The stud joins a steering tie rod end to the knuckle arm. It swivels in the housing and is wedged in the arm. Heights are from the ball centre.
- Plastic seat for a 27 mm ball; cap 14 mm behind the centre, with grease between.
- Housing window: 25 mm, outer edge at 9.06 mm. The stud passes through it tip first and must stop against it at 25 degrees of tilt.
- Boot neck: 5.7 mm high, 17.7 mm bore, pressed down by the arm. The stud turns in it and must back its lower end.
- Arm: face at 25.1 mm, 25 mm thick, 1:8 hole, 19.1 mm at that face.
- Nut: M14 x 1.5, 12 mm high, 12.38 mm core, self-locking, so it drags. Hand tools only.
- 3 kN sideways at the ball, 1 kN along the stud; 1.5 against yield. Overloaded, it must bend, not snap.
- 60,000 a year.

The window sets the neck: 25 cos 25° - 2 x 9.06 sin 25° = 15 mm. With 5 mm radii, the worst section sees 3,000 x 14.5 / 341 = 127 MPa, or about 190 with a notch factor of 1.5. 42CrMo4 tempered to 30 to 35 HRC yields at some 850 MPa and still bends before it breaks.

The blank is cold headed and the thread rolled. Ball and neck are turned, and the running and wedging faces are ground after hardening.

A 22 mm collar backs the boot and still passes the window. Above it, a 19.1 mm cylindrical land turns in the boot's neck, then the 1:8 taper runs down to 16.55 mm. The 12.1 mm relief is smaller than the nut's core, so the nut can run about 3 mm past the arm's face as the taper draws in.

The nut's drag would spin the stud, so the tip has a 6 mm deep socket for a 7 mm hex key. The ball's flat leaves 1.5 mm for grease in front of the cap.

The model, in FreeCAD:

```python
"""Ball stud."""

import FreeCAD as App
import Part
from FreeCAD import Vector
from math import cos, pi, radians, sin, sqrt, tan

EDGE = 0.5
BALL_D, BALL_FLAT = 27, -12.5
NECK_D, NECK_R = 15, 5
COLLAR_D, COLLAR_END = 22, 19.2  # backs the boot's neck once the knuckle has pushed it down onto the land
TAPER_D, TAPER, TAPER_END = 16.55, 1 / 8, 45.5  # a 1:8 ball stud taper, 16.55 at its small end, for the knuckle's hole
TAPER_L = 20.5  # runs on under the boot
STUD_THREAD, THREAD_START, TIP, TIP_CHAMFER = 14, 49.5, 73.5, 1.3  # M14 x 1.5 - 6g, full right down to the relief
RELIEF_D, RELIEF_R = 12.1, 1.2  # under the nut's core, so the nut runs on to the taper's end
KEY_AF = 7.1
KEY_SINK = 8.4
KEY_DEPTH = 6
LAND_D, LAND_END, LAND_START = TAPER_D + TAPER * TAPER_L, TAPER_END - TAPER_L, COLLAR_END + EDGE / 2
RELIEF_Z = TAPER_END + (TAPER_D - RELIEF_D) / 2
RELIEF_T = RELIEF_R * tan(pi / 8)  # from the relief's 45 degree corner to the ends of its fillet
NECK_Z = sqrt((BALL_D / 2 + NECK_R) ** 2 - (NECK_D / 2 + NECK_R) ** 2)
COLLAR_START = NECK_Z + sqrt(NECK_R**2 - (NECK_R - (COLLAR_D - NECK_D) / 2) ** 2)
SINK_L = EDGE * KEY_SINK / (KEY_SINK - KEY_AF)  # the countersink's cone runs to its point, inside the key


def ball_r(z, d=BALL_D):
    return sqrt(d**2 / 4 - z**2)


ball_start = Vector(ball_r(BALL_FLAT), 0, BALL_FLAT)
ball_end = Vector(NECK_D / 2 + NECK_R, 0, NECK_Z).normalize() * (BALL_D / 2)
collar_start = Vector(COLLAR_D / 2, 0, COLLAR_START)
relief_start = Vector(RELIEF_D / 2 + RELIEF_T / sqrt(2), 0, RELIEF_Z - RELIEF_T / sqrt(2))
relief_mid = Vector(
    RELIEF_D / 2 + RELIEF_R * (1 - cos(pi / 8)), 0, RELIEF_Z + RELIEF_T - RELIEF_R * sin(pi / 8)
)
relief_end = Vector(RELIEF_D / 2, 0, RELIEF_Z + RELIEF_T)

ball = Part.Arc(ball_start, Vector(BALL_D / 2, 0, 0), ball_end).toShape()
neck = Part.Arc(ball_end, Vector(NECK_D / 2, 0, NECK_Z), collar_start).toShape()
taper = Part.makePolygon([
    collar_start,
    Vector(COLLAR_D / 2, 0, COLLAR_END),
    Vector(LAND_D / 2, 0, LAND_START),
    Vector(LAND_D / 2, 0, LAND_END),
    Vector(TAPER_D / 2, 0, TAPER_END),
    relief_start,
])
relief = Part.Arc(relief_start, relief_mid, relief_end).toShape()
thread = Part.makePolygon([
    relief_end,
    Vector(RELIEF_D / 2, 0, THREAD_START),
    Vector(STUD_THREAD / 2, 0, THREAD_START),
    Vector(STUD_THREAD / 2, 0, TIP - TIP_CHAMFER),
    Vector(STUD_THREAD / 2 - TIP_CHAMFER, 0, TIP),
    Vector(KEY_SINK / 2, 0, TIP),
    Vector(0, 0, TIP - SINK_L),
    Vector(0, 0, BALL_FLAT),
    ball_start,
])
profile = Part.Wire([ball, neck] + taper.Edges + [relief] + thread.Edges)
stud = Part.Face(profile).revolve(Vector(0, 0, 0), Vector(0, 0, 1), 360)

key_r = KEY_AF / 2 / cos(pi / 6)
corners = [Vector(key_r * cos(radians(a)), key_r * sin(radians(a)), TIP) for a in range(0, 360, 60)]
key = Part.Face(Part.makePolygon(corners + corners[:1])).extrude(Vector(0, 0, -KEY_DEPTH))

result = stud.cut(key)
Part.show(result)
```
